In each digit of a robot hand a tendon loops round a small pulley, and this piece carries that pulley on a flat aluminium bridge. The bridge is at least 6 mm thick, with a 3.98 mm through hole square to its face, chamfered 0.3 mm at the mouth; measured from that face, the pulley's middle plane lies at 2.55 mm. The pulley is 5 mm wide and 11.5 mm over its rims, and turns on a lined bush of 5 mm bore and 7 mm outside diameter. Both strands pull square to the hole, with 500 N together at the rated pull and 900 N at peak. The hand works in dry rooms, and 40 pieces are needed a year.

The pulley hangs on one side of the bridge, so the piece is a stepped pin that works as a short cantilever. A 4 mm shank, 6 mm long with a 0.3 mm lead-in, is pressed into the hole with 0.02 mm of interference. Outside the bridge it steps up to a 5 mm journal for the bush, and the shoulder stops on the bridge's face.

The journal is 5.1 mm long, which leaves the 5 mm pulley 0.1 mm of end play. A head 10 mm across and 1 mm thick keeps the pulley on and stays inside its rims.

The weakest section is the shank just inside the hole, which holds it only from 0.3 mm below the face: 900 N x 2.85 mm on a 4 mm round is 408 MPa. Repeated loads of that size are too much for aluminium, so I take quenched and tempered 42CrMo4. Where the shank meets the journal, repeated bending can start a crack, so that corner has a radius of 0.2 mm, which the hole's chamfer clears. Left sharp, with only the 0.05 mm of a tool's nose, it would see 900 N x 2.6 mm, or 372 MPa, raised at least 2.5 times, to 930 MPa or more, which is past yield. The radius runs out 0.2 mm below the face, where 900 N x 2.75 mm makes 394 MPa, and the step raises that about 1.9 times, to some 750 MPa. With a yield strength of about 900 MPa the steel bears that in a single pull, but repeated pulls from zero to peak swing the corner by ±375 MPa, and turned 42CrMo4 endures only about ±290 MPa without end, somewhat less when plated. The rated 500 N swings it by ±208 MPa, which it endures; peak pulls use up the pin's life and must stay occasional. All the steps are round one axis, so it is turned in one go from bar, then nickel plated against rust.

The model, in CadQuery:

```python
"""Pulley axle."""

import cadquery as cq

SPREAD_PIN = 4
LEAD_IN = 0.3
PULLEY_BUSH = (5, 7, 5)
BRIDGE_GAP, BRIDGE_T = 2.55, 6
AXLE_HEAD, AXLE_HEAD_H = 10, 1
AXLE_ROOT_R = 0.2  # where the shank meets the journal; the chamfer of the bridge's hole clears it


def axle_profile():
    """Half section in r and z, from the head to the tip. The journal's shoulder at z = 0 stops on the bridge and sets the pulley's end play."""
    journal, under = PULLEY_BUSH[0], -2 * BRIDGE_GAP
    return (
        cq.Workplane("XZ")
        .moveTo(0, under - AXLE_HEAD_H)
        .lineTo(AXLE_HEAD / 2, under - AXLE_HEAD_H)
        .lineTo(AXLE_HEAD / 2, under)
        .lineTo(journal / 2, under)
        .lineTo(journal / 2, 0)
        .lineTo(SPREAD_PIN / 2 + AXLE_ROOT_R, 0)
        .tangentArcPoint((SPREAD_PIN / 2, AXLE_ROOT_R), relative=False)
        .lineTo(SPREAD_PIN / 2, BRIDGE_T - LEAD_IN)
        .lineTo(SPREAD_PIN / 2 - LEAD_IN, BRIDGE_T)
        .lineTo(0, BRIDGE_T)
        .close()
    )


profile = axle_profile()

result = profile.revolve(360, (0, 0, 0), (0, 1, 0))
```
